Inside the lid of a jewelry box, this part hides the bare frame and the fixings and helps to hold the mirror. The hollow is 286 x 166 mm and 18.5 deep, from the packing round the mirror down to the frame's lower edge. All positions are from its centre. The glass, 140 x 100 mm, is bonded in the middle, level with the packing; at least 110 x 80 of it must show. Four handle screws with 5.7 mm heads stand 86.5 mm to each side and 13 mm to front and rear. They are tightened after this part is in and may need it again later. A 3 mm rivet on each side, at 126.5 mm, clamps a stay ribbon through it. It should feel soft and match the lined drawers. We build 20,000 a year and fit such parts by hand.

I use card with velvet laminated on, 1 mm thick together: stiff enough to stand up as walls, soft to the touch, and cut flat with a steel-rule die. The blank is a cross. Its four arms fold up to line the frame to the full 18.5 mm, so one piece does ceiling and walls, and its corners need no sewing.

The mirror's window is 130 x 90 mm with 3 mm corners. It laps the glass by 5 mm on every side, which covers the ground edge and traps the glass if its bond ever lets go, and it still shows more than was asked.

Four 6.5 mm holes clear the handle screws' heads by 0.4 mm all round, so a driver reaches them with the liner glued in. The ribbons' rivets get 3.2 mm holes, small enough for their heads to clamp the card.

CAD program (OpenSCAD, mm):

```openscad
/*
Lid liner. It frames the mirror and traps its edges, and leaves the handle's screws within reach.

It is drawn upside down: z = 0 is the face that lies on the packing, and +z points down, to the frame's lower edge.
*/

$fn = 96;
eps = 0.01;

SKIN = 0.5;
LINER = 1;  // velvet laminated on card
THICK = 9;
BOARD = 6;
PANEL = 4;
FIT = 0.2;
WIDTH = 305;
DEPTH = 185;
TOP = 297;
TOWER = 102;  // from the middle to the walls beside the drawers
WALL = TOWER + PANEL;
SIDE = WIDTH / 2 - PANEL - 2 * SKIN;  // from the middle to the inner face of the box's side doors, when shut
LEDGE_X = (WALL + SIDE - SKIN) / 2;
RIM_H = 27;
RIM_TOP = TOP + RIM_H;
MIRROR = [140, 100, 2];
MIRROR_LAP = 5;
CEILING = RIM_TOP - BOARD - MIRROR[2] - LINER;
RIBBON_RIVETS = [[LEDGE_X, 0], [-LEDGE_X, 0]];
ANCHOR_X = 86.5;
ANCHOR_SPAN = 26;
HEAD_HOLE = 6.5;
ANCHOR_HOLES = [for (x = [-ANCHOR_X, ANCHOR_X], y = [-ANCHOR_SPAN / 2, ANCHOR_SPAN / 2]) [x, y]];
RIVET_HOLE = 3.2;
RIM = [WIDTH - 2 * SKIN, DEPTH - 2 * SKIN, RIM_H - 2 * SKIN];
LID_ROOM = [RIM[0] - 2 * THICK, RIM[1] - 2 * THICK, CEILING + LINER - TOP - SKIN];

function arc(centre, r, from, to, steps = $fn / 4) =
    [for (i = [0:steps])
        let (a = from + (to - from) * i / steps)
        centre + r * [cos(a), sin(a)]];

// A flap of a sheet that lies on z = 0, folded up round the edge y = 0.
module fold(length, reach, t = LINER) {
    // the bend runs on by eps into the sheet and into the upright
    rotate([90, 0, 90])
        linear_extrude(length - 2 * t, center = true)
            polygon(concat(
                [[-t - eps, 0]],
                arc([-t, 2 * t], 2 * t, -90, 0),
                [[t, 2 * t + eps], [0, 2 * t + eps]],
                arc([-t, 2 * t], t, 0, -90),
                [[-t - eps, t]]
            ));
    translate([-(length - FIT) / 2, 0, 2 * t])
        cube([length - FIT, t, reach - t]);
}

// A cross of velvet on card, folded up to line a room whose floor is z = 0.
module make_liner(room) {
    width = room[0] - 2 * LINER;
    length = room[1] - 2 * LINER;
    depth = room[2] - LINER;

    translate([-width / 2 + LINER, -length / 2 + LINER, 0])
        cube([width - 2 * LINER, length - 2 * LINER, LINER]);
    // top, left, bottom and right edge
    for (i = [0:3]) {
        along = i % 2 == 0 ? width : length;
        across = i % 2 == 0 ? length : width;
        rotate(90 * i)
            translate([0, across / 2, 0])
                fold(along, depth);
    }
}

module window() {
    offset(r = 3) offset(delta = -3)
        square([MIRROR[0] - 2 * MIRROR_LAP, MIRROR[1] - 2 * MIRROR_LAP], center = true);
}

module anchor_holes() {
    for (p = ANCHOR_HOLES) translate(p) circle(d = HEAD_HOLE);
}

module rivet_holes() {
    for (p = RIBBON_RIVETS) translate(p) circle(d = RIVET_HOLE);
}

difference() {
    make_liner(LID_ROOM);
    translate([0, 0, -eps])
        linear_extrude(LINER + 2 * eps) {
            window();
            anchor_holes();
            rivet_holes();
        }
}
```
